- Job: hang under the front of a sweeper's deck and carry its bumper, low lidar, cover supports and tow hooks. 300 a year.
- Datum: x from the machine's middle, y ahead of the rear axle, z above the floor.
- Deck: underside at z 414, front edge at y 1,238.
- Bumper arms: flat against x ±140, each with M10 bolts at y 1,200, z 180 and 245. A push on one bumper end loads the nearer arm with 2,120 N rearward at z 90.
- Lidar bracket: on a flat face at y 1,238, M8 bolts at x ±52, z 184. Its guard also bears there at x ±104, z 194 to 232.
- Two cover supports: M6 screws at x ±100, z 312, to float 3 mm every way.
- Two tow hooks need 24 mm eyes.
- The steered drive behind sweeps a radius of 174 about y 1,050, up to z 254.
- Wet, gritty floor spray.

The bumper wants two side faces and the lidar a front face, so I fold one U from 6.35 mm S235. It is laser cut flat with every hole in it, then bent twice at an inside radius of 8, and welded under the deck.

The arms push the wings edgewise, where they're stiff. The lower bolt takes 2,120 × 155 / 65 = 5,060 N. That is 80 MPa of bearing pressure in 6.35 mm, and 16.5 mm of steel remains behind the hole.

The wings end at y 1,178, which leaves 11 mm to the turning drive; the front wall leaves nearly 8. The plate reaches down to z 160, below the lower bolts.

The cover supports get 12 mm holes for their float. The tow eyes sit at x ±88, z 184, between the lidar bracket's bolts and the bends. Tumbling breaks the cut edges before powder coating.

The part in OpenSCAD (millimetres):

```openscad
// Front plate.

$fn = 96;

eps = 0.01;
SIDES = [1, -1];
T6 = 6.35;
BEND = 8;  // inside radius
CLEAR_8 = 9;
CLEAR_10 = 11;
DECK_Z = 414;
DECK_FRONT = 1238;
FRONT_HALF = 140;
FRONT_REAR = 1178;
FRONT_FOOT = 160;
FLOAT_HOLE = 12;
NOSE_LOW_POST = [100, 312];
TOW_D = 24;
FRONT_TOW = [88, 184];
BUMPER_BOLTS = [[1200, 180], [1200, 245]];
BRACKET_BOLTS = [for (side = SIDES) [side * 52, 184]];

x = FRONT_HALF - T6 / 2;
y = DECK_FRONT - T6 / 2;

// A flat area from rear to front, with its two front corners rounded.
module outline(half, rear, front, r) {
    hull() {
        translate([-half, rear])
            square([2 * half, front - r - rear]);
        for (side = SIDES)
            translate([side * (half - r), front - r])
                circle(r);
    }
}

// The section of the bent strip.
module strip(t, r) {
    difference() {
        outline(FRONT_HALF, FRONT_REAR, DECK_FRONT, r + t);
        outline(FRONT_HALF - t, FRONT_REAR - eps, DECK_FRONT - t, r);
    }
}

// Holes along x or y through the sheet, centred on each place.
module drill(places, d, turn) {
    for (place = places)
        translate(place)
            rotate(turn)
                cylinder(d = d, h = 2 * T6, center = true);
}

ALONG_X = [0, 90, 0];
ALONG_Y = [90, 0, 0];

difference() {
    translate([0, 0, FRONT_FOOT])
        linear_extrude(DECK_Z - FRONT_FOOT)
            strip(T6, BEND);
    drill([for (side = SIDES, spot = BUMPER_BOLTS) [side * x, spot[0], spot[1]]], CLEAR_10, ALONG_X);
    drill([for (spot = BRACKET_BOLTS) [spot[0], y, spot[1]]], CLEAR_8, ALONG_Y);
    drill([for (side = SIDES) [side * NOSE_LOW_POST[0], y, NOSE_LOW_POST[1]]], FLOAT_HOLE, ALONG_Y);
    drill([for (side = SIDES) [side * FRONT_TOW[0], y, FRONT_TOW[1]]], TOW_D, ALONG_Y);
}
```
